Strips along the top and bottom of a 31 kg air conditioner help to hang it in a cabinet door, so 6,000 are needed a year. Measured along from the middle of the 446 mm case wall and in depth from the unit's cabinet-side face, the wall has M4 threads at 0 and ±200, 26 deep, and the door's M6 bolts stand at 0, ±130 and ±190, 12.5 mm outside the wall; the strip's door face lies 34.5 deep and presses foam on a 20 mm land that begins 4 mm outside the wall. At each end it also covers a side strip's tab, flush with the wall from 226 to 243 and 17 to 34.5 deep, with a 4.1 mm hole at 233.5, 26 deep like the threads, and a 5 g jolt puts 31 x 5 x 9.81 / 24 = 63 N on each bolt if they share evenly.

An angle does the job: one leg screws to the case wall, the other bears on the door. It is punched and folded from galvanised steel and powder coated.

The bolts decide the thickness. If only 20 mm of width works at each, 63 N at 11 mm from the leg bends the heel with 63 x 11 x 6 / (20 x 1.5²) = 92 MPa. A 1.0 mm sheet would see 63 x 11.5 x 6 / (20 x 1.0²) = 217 MPa, too near soft steel's 270 MPa tensile strength.

The upright leg is 20 mm high and so covers 16 mm of the land. The length of 486 mm reaches over both tabs. Slots of 6.5 x 10 stand across the strip and allow ±2 mm in the place of the door's bolt row.

The three screw holes are countersunk in a jig after folding, as their mouths end only 1.9 mm from the bend. An 8 x 4 slot lies over each tab's hole, and the outer corners are chamfered by 10 mm.

The part in build123d (millimetres):

```python
"""End flange."""

from build123d import *

WIDTH = 446
SHEET, HEAVY = 1.0, 1.5  # every bend has an inside radius of one thickness
FLANGE = 20
SIDE = WIDTH / 2
FLANGE_SINK = (5.2, 7.2)
FLANGE_EDGE, FLANGE_SCREW_Y, FLANGE_FACE = 17, 26, 33
FLANGE_BACK = FLANGE_FACE + HEAVY
SLOT, SLOT_OFFSET = (10, 6.5), 12.5
END_SLOTS, END_SCREWS = (-190, -130, 0, 130, 190), (-200, 0, 200)
SIDE_SCREWS = (-345, -115, 115, 345)
CORNER_CHAMFER, LEG_CHAMFER, CORNER_HOLE, CORNER_SLOT = 10, 6, 10.5, (8, 4)
RIGHT = (1, 0, 0)
END_SEATS, SIDE_SEATS = ([Pos(x, FLANGE_SCREW_Y, HEAVY) for x in row] for row in (END_SCREWS, SIDE_SCREWS))


def folded(plane, points, t=SHEET):
    """The section of a folded sheet. The points run along one face, with the metal on their left."""
    face = [Vector(p) for p in points]
    ways = [(b - a).normalized() for a, b in zip(face, face[1:])]
    lefts = [Vector(-w.Y, w.X) for w in ways]
    other = [p + (a + b) * (t / (1 + a.dot(b))) for p, a, b in zip(face, lefts[:1] + lefts, lefts + lefts[-1:])]
    with BuildSketch(plane) as section:
        Polygon(*face, *reversed(other), align=None)
        for k in range(1, len(face) - 1):
            outside, inside = (face[k], other[k]) if ways[k - 1].cross(ways[k]).Z > 0 else (other[k], face[k])
            for corner, radius in ((inside, t), (outside, 2 * t)):
                fillet(section.vertices().sort_by_distance(corner)[0], radius)
    return section.sketch


def fold_x(points, x0, x1, t=SHEET):
    """A folded sheet of section (y, z) from x0 to x1."""
    extrude(folded(Plane.YZ.offset(x0), points, t), x1 - x0, dir=RIGHT)


def countersink(places, d, mouth, angle=90):
    with Locations(*places):
        CounterSinkHole(d / 2, mouth / 2, 2, angle)


FLANGE_ANGLE = [(FLANGE_EDGE, 0), (FLANGE_BACK, 0), (FLANGE_BACK, FLANGE)]


def door_slots(along):
    """Slots for the door's M6 bolts."""
    with BuildSketch(Plane.XZ.offset(-FLANGE_FACE)) as slots:
        with Locations(*[(x, SLOT_OFFSET) for x in along]):
            SlotOverall(*SLOT, rotation=90)
    return slots.sketch


half = SIDE + FLANGE
with BuildPart() as strip:
    fold_x(FLANGE_ANGLE, -half, half, HEAVY)
    chamfer(strip.edges().filter_by(Axis.Y).group_by(Axis.Z)[-1], CORNER_CHAMFER)
    chamfer(strip.edges().filter_by(Axis.Z).group_by(Axis.Y)[0], LEG_CHAMFER)
    extrude(door_slots(END_SLOTS), -HEAVY, mode=Mode.SUBTRACT)
    with BuildSketch():
        with Locations(*[(s * (SIDE + CORNER_HOLE), FLANGE_SCREW_Y) for s in (-1, 1)]):
            SlotOverall(*CORNER_SLOT)
    extrude(amount=HEAVY, mode=Mode.SUBTRACT)
    countersink(END_SEATS, *FLANGE_SINK)

result = strip.part
```
